- Keeps a wrist pin from sliding back into a child's prosthetic arm. The pin's body carries the wrist's load; this part only resists knocks along the pin.
- Datum: the outer face of the palm's ear. The pin's 8.1 mm neck stands out 4.0 mm from it.
- Two springy barbs on the neck reach 9.0 mm across. Their locking slopes, at 60°, start 2.2 mm out.
- It stands out from the ear's face by its whole height, with no wall round it: over a circle 18.3 mm across, the palm's side comes no further out than that face.
- Pushed on by hand; a volunteer must be able to prise it off with a blade.
- The child's other hand and clothes rub over it.
- 80 a year.

A cap that snaps over the barbs needs no tool to fit and hides the pin's end. It is solid PLA, printed with its bearing face on the bed, so that face is flat and the dome needs no support outside.

The mouth is 8.3 mm, a push fit on the neck, with a 0.4 mm lead-in. Each barb gives way by (9.0 − 8.3) / 2 = 0.35 mm as the cap goes on. Behind the mouth is a 2 mm ledge, which puts the catch just inside the barbs' slopes at 2.2 mm. The room beyond is 9.8 mm wide, so the barbs spring out fully and lie relaxed.

The inside is 4.4 mm deep, enough for the 4.0 mm of pin, and a 1 mm roof closes it. Outside it measures 17.5 mm across and 5.4 mm high, with a 3 mm round on the edge for sleeves and skin.

The model, in CadQuery:

```python
"""Wrist cap."""

import cadquery as cq

RUN = 0.4  # on the radius, room round the sprung barbs
PUSH = 0.2  # on the diameter, where a pin is pushed home
LEAD = 0.4  # lead-in chamfers
PIN_NECK_D, PIN_BARB = 8.1, 0.45
CAP_D, CAP_SEAT = 17.5, 2
CAP_H = 5.4
CAP_ROUND = 3
RING_H = 4

r, room = (PIN_NECK_D + PUSH) / 2, PIN_NECK_D / 2 + PIN_BARB + RUN

bore = (
    cq.Workplane("XZ")
    .polyline([
        (0, 0),
        (r + LEAD, 0),
        (r, LEAD),
        (r, CAP_SEAT),
        (room, CAP_SEAT),
        (room, RING_H),
        (room - LEAD, RING_H + LEAD),
        (0, RING_H + LEAD),
    ])
    .close()
    .revolve(360, (0, 0), (0, 1))
)

ring = (
    cq.Workplane("XY")
    .circle(CAP_D / 2)
    .extrude(CAP_H)
    .faces(">Z")
    .edges()
    .fillet(CAP_ROUND)
    .cut(bore)
)

result = ring
```
